- Drives the tilt of a small drone's camera from a servo.
- Shaft: the servo's output, 2.8 mm across with two flats 1.9 mm apart, free for 1.8 mm of its length.
- Partner: an acetal gear on the camera, module 0.5, 34 teeth, 20° pressure angle, 1.6 mm wide. The shafts are 16.1 mm apart, of which 0.1 mm is allowance for play and scatter.
- A fixed rib stands 2.1 mm from the shaft's shoulder and limits how far anything can slide outward.
- Torque up to 20 mN·m, over 119° back and forth, dry and without grease.
- One per aircraft, 100,000 a year. It has to go on without a screw.

The centre distance fixes the teeth: 16 mm at module 0.5 makes 64 in all, so 30 remain for this gear. Its pitch radius is 7.5 mm, and 20 mN·m gives 2.7 N at the teeth. With a form factor of 0.36, bending is 2.7 / (1.6 × 0.5 × 0.36) = 9 MPa, which a moulded plastic carries easily.

I choose PA6 because acetal runs badly against acetal when dry. Each tooth is thinned by 0.05 mm, so a partner cut the same way gives 0.1 mm of backlash even at 16 mm between shafts, and moulding scatter can't jam the pair.

The bore copies the shaft's two flats but is 0.08 mm tight, so it presses on and has no play of its own. At 1.6 mm wide it leaves about 0.5 mm to the rib, which keeps it from working off. That makes a screw or clip needless, and the gear stays a plain disc.

The model, in CadQuery:

```python
"""Tilt pinion."""

import math
import cadquery as cq

GEAR_M = 0.5
PINION_TEETH = 30
GEAR_W = 1.6
KEY_D = 2.8


def polar(centre, radius, angle):
    return centre[0] + radius * math.cos(math.radians(angle)), centre[1] + radius * math.sin(math.radians(angle))


def key_section(d, length):
    """A shaft end with two flats."""
    flats = cq.Workplane("XY").box(d - 0.9, 2 * d, length, centered=(True, True, False))
    return cq.Workplane("XY").circle(d / 2).extrude(length).intersect(flats)


teeth = PINION_TEETH
bore = KEY_D - 0.08

r = GEAR_M * teeth / 2
base, root, tip = r * math.cos(math.radians(20)), r - 1.25 * GEAR_M, r + GEAR_M
involute = lambda a: math.tan(a) - a
half = lambda q: math.degrees((math.pi * GEAR_M / 4 - 0.025) / r + involute(math.radians(20)) - involute(math.acos(min(base / q, 1))))

profile = cq.Workplane("XY").moveTo(*polar((0, 0), root, -half(root)))
for k in range(teeth):
    flanks = [[polar((0, 0), q, k * 360 / teeth + way * half(q)) for q in (root, r, tip)] for way in (-1, 1)]
    profile = (
        profile.threePointArc(flanks[0][1], flanks[0][2])
        .lineTo(*flanks[1][2])
        .threePointArc(flanks[1][1], flanks[1][0])
    )
    if k < teeth - 1:
        profile = profile.lineTo(*polar((0, 0), root, (k + 1) * 360 / teeth - half(root)))

gear = profile.close().extrude(GEAR_W).cut(key_section(bore, GEAR_W))

result = gear
```
